Linemen read our breaker's state from the ground, off a pointer on the box wall. Design the plate behind the pointer that marks its two end positions.

Datum is the pointer's axis. The pointer's tip runs at 90 mm radius and swings 10.8 degrees either side of the middle; its arrowhead is 26 mm wide. The plate sits on a stainless boss, on a spigot 14 mm across and 3 mm long above an 18 mm shoulder. The pointer's back passes 6 mm above that shoulder. Another round boss, 28 mm across, stands in the plate's plane with its centre 22 mm along the pointer's middle direction and 23 mm to one side. It hangs outdoors for the life of the unit, so the marks mustn't depend on paint. Two per unit, 1,200 a year: one shows the breaker closed or open, the other its closing spring charged or spent. Closed and charged lie clockwise of the middle, seen from the front.

Marks that outlast the weather are cut into the metal. The plate is 3 mm stainless 304, laser-cut, with two ticks 6 mm wide cut right through. It can be welded straight to the stainless boss.

The ticks lie at ±10.8 degrees and run from 85 to 101 mm radius. The pointer's tip ends at 90 mm, so 11 mm of each tick stays in sight beyond it. The plate opens to a fan 94 mm wide and ends at 104 mm, which leaves at least 4.6 mm of metal round each tick and sign.

Near the axis the neighbouring boss comes within 9 mm of the centre line. The neck is therefore 16 mm wide, which leaves 1 mm, and it widens only past that boss. Round the 14.2 mm hole the plate is 22 mm across. At 3 mm thick it is flush with the spigot's end and leaves 3 mm under the pointer.

Two ticks alike wouldn't tell a lineman open from closed, so signs 20 mm long and up to 16 mm wide stand outside them. A fan 52 mm wide would leave only 4.6 mm there, hence the 94 mm. The breaker's plate hangs with its fan down, and so its signs stand upright: I for closed and O for open. The I has feet, so that it isn't taken for a third tick, and two bridges 3 mm wide hold the middle of the O. The other plate has a zigzag for the charged spring, and its spent end stays blank. Ticks and signs show as gaps, where 0.5 mm grooves in bare steel would hardly show from the ground. The two plates are cut from one program, 600 a year of each; PLATE chooses between them. Either plate also fits turned over, and would then show the wrong state. The breaker's is therefore welded with its I on the side of the neighbouring boss, the spring's with its zigzag below the middle, and on each finished unit the pointer must stand at the I with the breaker closed, and at the zigzag with the spring charged.

The part in OpenSCAD (millimetres):

```openscad
// Dial.

$fn = 96;

SLIP = 0.2;  // added to a hole that is left as cut
THROW = 21.6;
POINTER_L = 90;
POINTER_SPIGOT = 14;
DIAL_T = 3;
TICK = 6;  // width of a tick
PLATE = "breaker";  // "breaker" has I and O, "spring" a zigzag
SIGN = [20, 16];  // length along the plate's middle, width across it
SIGN_AT = [POINTER_L - 1, 34];  // a sign's middle, along the plate and to either side
STROKE = 4;  // of I and O
FEET = 12;  // width of the I's feet
BRIDGE = 3;  // holds the middle of the O
WIRE = 3;  // stroke of the zigzag
LEGS = 5;  // of the zigzag
eps = 0.01;

flank = [
    [0, 8, 0],
    [POINTER_L - 45, 8, 10],
    [POINTER_L - 15, 47, 10],
    [POINTER_L + 14, 47, 5]
];

function polar(r, angle) = r * [cos(angle), sin(angle)];
function unit(v) = v / norm(v);

// Points of the arc of radius r that rounds corner p between a and b.
function rounded(a, p, b, r, steps = 24) =
    r == 0 ? [p] :
    let (
        u = unit(a - p),
        v = unit(b - p),
        half = acos(u * v) / 2,
        centre = p + unit(u + v) * r / sin(half),
        start = p + u * r / tan(half) - centre,
        from = atan2(start[1], start[0]),
        sweep = -sign(cross(u, v)) * (180 - 2 * half)
    )
    [for (i = [0 : steps]) centre + polar(r, from + sweep * i / steps)];

// A face through corners [u, v, radius].
module outline(corners) {
    n = len(corners);
    xy = [for (c = corners) [c[0], c[1]]];
    polygon([
        for (i = [0 : n - 1])
            each rounded(xy[(i + n - 1) % n], xy[i], xy[(i + 1) % n], corners[i][2])
    ]);
}

module tick(angle) {
    hull()
        for (s = [-2, 8])
            translate(polar(POINTER_L + s, angle))
                circle(d = TICK);
}

module oblong(size) {
    hull()
        for (s = [-1, 1])
            translate([s * (size[0] - size[1]) / 2, 0])
                circle(d = size[1]);
}

module letter_i() {
    square([SIGN[0], STROKE], center = true);
    for (s = [-1, 1])
        translate([s * (SIGN[0] - STROKE) / 2, 0])
            square([STROKE, FEET], center = true);
}

module letter_o() {
    difference() {
        oblong(SIGN);
        oblong(SIGN - 2 * [STROKE, STROKE]);
        square([SIGN[0] + 1, BRIDGE], center = true);
    }
}

module zigzag() {
    reach = (SIGN - [WIRE, WIRE]) / 2;
    points = [
        for (i = [0 : LEGS])
            [reach[0] * (2 * i / LEGS - 1), reach[1] * (i % 2 == 0 ? -1 : 1)]
    ];
    for (i = [1 : LEGS])
        hull()
            for (p = [points[i - 1], points[i]])
                translate(p)
                    circle(d = WIRE);
}

// Closed and charged lie clockwise of the middle, toward -y.
module signs() {
    if (PLATE == "breaker") {
        translate([SIGN_AT[0], -SIGN_AT[1]])
            letter_i();
        translate(SIGN_AT)
            letter_o();
    } else {
        translate([SIGN_AT[0], -SIGN_AT[1]])
            zigzag();
    }
}

module dial() {
    difference() {
        linear_extrude(DIAL_T)
            difference() {
                union() {
                    circle(11);
                    outline([
                        for (c = flank) [c[0], -c[1], c[2]],
                        for (i = [len(flank) - 1 : -1 : 0]) flank[i]
                    ]);
                }
                circle(d = POINTER_SPIGOT + SLIP);
            }
        translate([0, 0, -eps])  // ticks and signs go right through
            linear_extrude(DIAL_T + 2 * eps) {
                for (a = [-THROW / 2, THROW / 2])
                    tick(a);
                signs();
            }
    }
}

dial();
```
